The robot rakes coal with a welded steel tool about 2.1 m long. I need its first length, from the mounting flange to the first beam.

Measure along the tool from the flange's mounting face. The flange has a neck that ends at 32 mm and will be turned to match your section, for a butt weld right through. The beam is a box tube, 64 x 54 mm inside, which starts at 390 mm. Your part should run at least 50 mm into it; two plates inside the beam will be cut to fit round it.

If the blade snags, it pulls across the tool with 600 N at 2,074 mm, and 450 mm off the tool's axis. Normal raking is half of that, many thousands of times. The tool hangs on a wrist, so spare the weight where you can. Five a year.

The worst place is the butt weld at the flange's neck. There the snag bends the shank with 600 N × 2.042 m = 1.23 kNm and twists it with 0.27 kNm. A round section takes both from any side, and only needs sawing to length and a bevel for the weld. S355 welds without preheating at this size.

The beam is 54 mm wide inside, so the largest handy tube is 50 mm. With a 12 mm wall its section modulus is 11,400 mm³, and bending comes to 107 MPa. Normal raking gives half of that, which a ground butt weld should stand for a long time. A 5 mm wall would raise the snag to about 170 MPa at the weld. A solid bar would be only 8% stronger and over a third heavier.

The tube is 418 mm long. It starts at the neck, 32 mm from the mounting face, and ends at 450 mm, so 60 mm of it lies inside the beam. The end in the beam is square. The neck end is bevelled at 30°, down to a root face of 1.5 mm at the bore: from outside, a weld between square edges goes only about 4 mm into the 12 mm wall, and the 26 mm bore is too narrow to weld from within. The bevel is 10.5 mm deep and takes up 6 mm of the tube's length. I ask the flange's designer for the same bevel and root face on the neck, so that the two make a 60° groove for the weld to fill.

CAD program (CadQuery, mm):

```python
"""Scraper shank. z = 0 is its end at the flange's neck, 32 mm from the mounting face."""

from math import radians, tan
import cadquery as cq

TOOL_NECK = 32
SHANK = (50, 12)
SHANK_END = 450
BEVEL = (30, 1.5)  # for the butt weld at the neck: angle from the end face, and root face left at the bore

d = SHANK[0]
length = SHANK_END - TOOL_NECK
wall = SHANK[1]
root = d / 2 - wall + BEVEL[1]

bar = (
    cq.Workplane("XZ")
    .moveTo(d / 2 - wall, 0)
    .lineTo(root, 0)
    .lineTo(d / 2, (d / 2 - root) * tan(radians(BEVEL[0])))  # the bevel at the neck, from the root face outward
    .lineTo(d / 2, length)
    .lineTo(d / 2 - wall, length)
    .close()
    .revolve(360, (0, 0, 0), (0, 1, 0))
)

result = bar
```
